Our propeller is printed in nylon and can't take a key directly. Design the core that joins it to the stainless shaft of an underwater vehicle.

x = 0 is the shaft's shoulder, which bears between radius 7 and 8.7. Aft of it the shaft is 14 mm across, with a key 5 mm wide standing 2 mm proud. At x = 35 a 30 mm washer and an M10 nut, tightened to 15 N m, clamp the core to the shoulder. The propeller's hub also runs from x = 0 to 35. A groove in its aft face, 4 mm deep, starts at radius 19.5 and must stay clear.

Peak torque is 6.7 N m. Thrust pushes the propeller forward. The joint is always in sea water. Twelve a year.

The core must spread the shaft's torque over enough nylon. I use a 26 mm barrel with two flats, 21 mm apart. At 6.7 N m the nylon sees about 5.5 MPa at the edges of the flats, which are 31 mm long.

A flange at the front, 34 mm across and 4 mm thick, takes the thrust. The aft washer overlaps the barrel by 2 mm and keeps the propeller from sliding back.

The core is 35 mm long, so the nut clamps metal on metal and the nylon can't creep and loosen it. Tightening gives about 7.5 kN, or some 120 MPa on the narrow shoulder. Stainless steel 316 stands that, and it matches the shaft in sea water.

It is turned and bored to 14 mm, then the flats are milled. The keyway is broached right through, 2.3 mm deep, so the key never touches its roof.

The model, in CadQuery:

```python
"""Propeller bush."""

import cadquery as cq

PROP_KEY = (5, 20, 3, 2.3)
HUB_X = 4170
HUB_END = 4205
PROP_SEAT_D = 14
BUSH_D, BUSH_FLATS, BUSH_FLANGE = 26, 21, (34, 4)  # its flats drive the propeller, and its flange takes the thrust

PROP_HUB_L = HUB_END - HUB_X
PROP_BUSH = [(0, BUSH_FLANGE[0] / 2), (BUSH_FLANGE[1], BUSH_FLANGE[0] / 2), (BUSH_FLANGE[1], BUSH_D / 2), (PROP_HUB_L - 0.5, BUSH_D / 2),
             (PROP_HUB_L, BUSH_D / 2 - 0.5), (PROP_HUB_L, PROP_SEAT_D / 2), (0.3, PROP_SEAT_D / 2), (0, PROP_SEAT_D / 2 + 0.3)]

bush = cq.Workplane("XY").polyline(PROP_BUSH).close().revolve(360, (0, 0, 0), (1, 0, 0))

keyway = cq.Workplane("XY").box(PROP_HUB_L, PROP_SEAT_D / 2 + PROP_KEY[3], PROP_KEY[0], centered=(False, False, True))

flats = (
    cq.Workplane("YZ", origin=(BUSH_FLANGE[1], 0, 0))
    .pushPoints([(0, (BUSH_FLATS + BUSH_D) / 2), (0, -(BUSH_FLATS + BUSH_D) / 2)])
    .rect(BUSH_D, BUSH_D)
    .extrude(PROP_HUB_L)
)

result = bush.cut(keyway).cut(flats)
```
